Four rope legs lift a 100 kg sea-floor instrument by the plastic crown of its hat. Each rope ends in a knot inside the crown, and this piece sits between knot and crown.

- Rope Ø6, knot about Ø18, pull 750 N upward; above the crown the rope leans about 27° toward the hat's axis.
- Crown: HDPE, 5 mm thick, with a Ø12.3 hole 141 mm from the hat's axis.
- Under the hole runs a ring-shaped trough. From the hat's axis it spans 130 to 160.5 mm at the crown's underside, with corner radii of 7 and 15 mm, and 117 to 161.7 mm at 14 mm below.
- The pull must be spread, as HDPE creeps.
- At most 17 mm below the crown's underside, to keep the knot off a cable.
- It must stay in place while the rope is slack, and the rope must not chafe.
- Sea water, sun, −2 to 40 °C.
- 120 a year.

Pulled straight against the hole, an 18 mm knot would press on about 136 mm² of HDPE: 5.5 MPa, too much for a plastic that creeps. The seat fills the trough over 24° of arc, about 59 mm, and spreads the 750 N over some 2,500 mm², or 0.3 MPa.

That shape is curved in two directions and tapers, and 120 a year do not justify a mould. It is printed in PA12 powder, which needs no supports and is tough enough for a snap.

The body is 14 mm high. A Ø12 spigot passes up through the crown, and its half away from the hat's axis ends in a Ø13 barb, 2.5 mm high. Three slits, 1.5 mm wide, leave two barbed fingers there, which close through the Ø12.3 hole. They only hold the seat while the rope is slack; the pull presses the seat home. The barb starts 5.5 mm above the body: at exactly 5 mm, the crown's own thickness, a crown or print slightly over size would keep it from springing out. The 7 mm bore opens to 9 mm at the bottom, for the knot, and flares at the top, for the leaning rope.

The flare keeps the rope from chafing. In a mouth that flares by only 8° and then runs straight, a rope at 27° turns on the tip's square edge. With a barb all round, its side pull, 750 N × tan 27° or about 380 N, also falls on one split finger, 1.5 mm thick, that stands 2.5 mm above the crown: in the order of 400 MPa in bending, where PA12 bears about 45 MPa. So the half of the spigot on the side of the hat's axis is unslit and ends flush with the crown's top, without a barb. The bore stays at 7 mm until 4.5 mm below that top, then flares on a 9 mm radius, which reaches 30°, so the rope leaves it just short of the edge. Powder leaves a grainy skin, so the printed seat is vapour-smoothed. The side pull acts about 2.5 mm above the body, on a section modulus of about 30 mm³: 32 MPa, so this half passes it down to the body, which spreads it in the trough. A single finger would lean on the hole's wall instead, with 380 N on 7.4 × 5 mm of HDPE, or 10 MPa.

The model, in CadQuery:

```python
"""Bridle seat. Fills the crown's rim above a knot, and snaps into the rope's hole; from its underside, on the rope's axis."""

from math import cos, hypot, radians, sqrt, tan
import cadquery as cq

LEAD_IN = 0.5
WALL = 5
CROWN_R, CROWN_AT, CROWN_H, DRAFT = 169, 202, 247, 5  # the crown's outer radius at height CROWN_AT, its top and its draft; heights are from the flange's underside
DISH_RIM, DISH_FLOOR, DISH_H = 128, 108, 226
CROWN_BLEND, DISH_BLEND = 20, 12
BRIDLE_R = 141
SEAT_ARC, SEAT_T, SEAT_BORE, SEAT_MOUTH, SEAT_SPIGOT, SEAT_BARB, SEAT_TIP, SEAT_SLIT = 24, 14, 7, 9, 12, 13, 2.5, 1.5  # spreads a knot's pull over the crown's rim
SEAT_PLAY, SEAT_FLARE = 0.5, 9  # between crown and barb; the radius on which the leaning rope turns, vapour-smoothed
UP = (True, True, False)


def crown_radius(z):
    return CROWN_R + (CROWN_AT - z) * tan(radians(DRAFT))


def hat_room(floor):
    """The section of the room inside a shell, from the height floor up to the crown."""
    top = CROWN_H - WALL
    slope = (DISH_RIM - DISH_FLOOR) / (CROWN_H - DISH_H)

    def inner(z):
        return (DISH_RIM - (CROWN_H - z) * slope + WALL * hypot(1, slope), z)

    def outer(z):
        return (crown_radius(z) - WALL / cos(radians(DRAFT)), z)

    return (
        cq.Sketch()
        .polygon([inner(floor), outer(floor), outer(top), inner(top), inner(floor)])
        .vertices(cq.selectors.NearestToPointSelector((*outer(top), 0)))
        .fillet(CROWN_BLEND - WALL)
        .reset()
        .vertices(cq.selectors.NearestToPointSelector((*inner(top), 0)))
        .fillet(DISH_BLEND - WALL)
        .reset()
    )


floor, spigot, barb, bore, mouth = CROWN_H - WALL - SEAT_T, SEAT_SPIGOT / 2, SEAT_BARB / 2, SEAT_BORE / 2, SEAT_MOUTH / 2
crown, catch = SEAT_T + WALL, SEAT_T + WALL + SEAT_PLAY
tip = catch + SEAT_TIP
neck, lip = crown - SEAT_FLARE / 2, bore + SEAT_FLARE * (1 - sqrt(0.75))  # the flare turns through 30 degrees, up to the crown's top

rim = (
    cq.Workplane("XZ")
    .placeSketch(hat_room(floor))
    .revolve(SEAT_ARC, (0, 0, 0), (0, 1, 0))
    .rotate((0, 0, 0), (0, 0, 1), -SEAT_ARC / 2)
    .translate((-BRIDLE_R, 0, -floor))
)
plug = (
    cq.Workplane("XZ")
    .polyline([(0, 0), (spigot, 0), (spigot, catch), (barb, catch), (spigot - LEAD_IN, tip), (0, tip)])
    .close()
    .revolve(360, (0, 0, 0), (0, 1, 0))
)
rope_hole = (
    cq.Workplane("XZ")
    .moveTo(0, 0)
    .lineTo(mouth, 0)
    .lineTo(bore, mouth - bore)
    .lineTo(bore, neck)
    .tangentArcPoint((lip, crown), relative=False)
    .lineTo(lip, tip)
    .lineTo(0, tip)
    .close()
    .revolve(360, (0, 0, 0), (0, 1, 0))
)
seat = rim.union(plug).cut(rope_hole)

# three slits leave two barbed fingers, away from the hat's axis
seat = seat.cut(cq.Workplane("XY").box(SEAT_SLIT, 2 * SEAT_BARB, tip, centered=UP).translate((SEAT_SLIT / 2, 0, SEAT_T)))
seat = seat.cut(cq.Workplane("XY").box(2 * SEAT_BARB, SEAT_SLIT, tip, centered=UP).translate((SEAT_BARB, 0, SEAT_T)))
# the half toward the hat's axis takes the rope's side pull, and ends flush with the crown
seat = seat.cut(cq.Workplane("XY").box(2 * SEAT_BARB, 2 * SEAT_BARB, tip, centered=UP).translate((-SEAT_BARB, 0, crown)))

result = seat
```
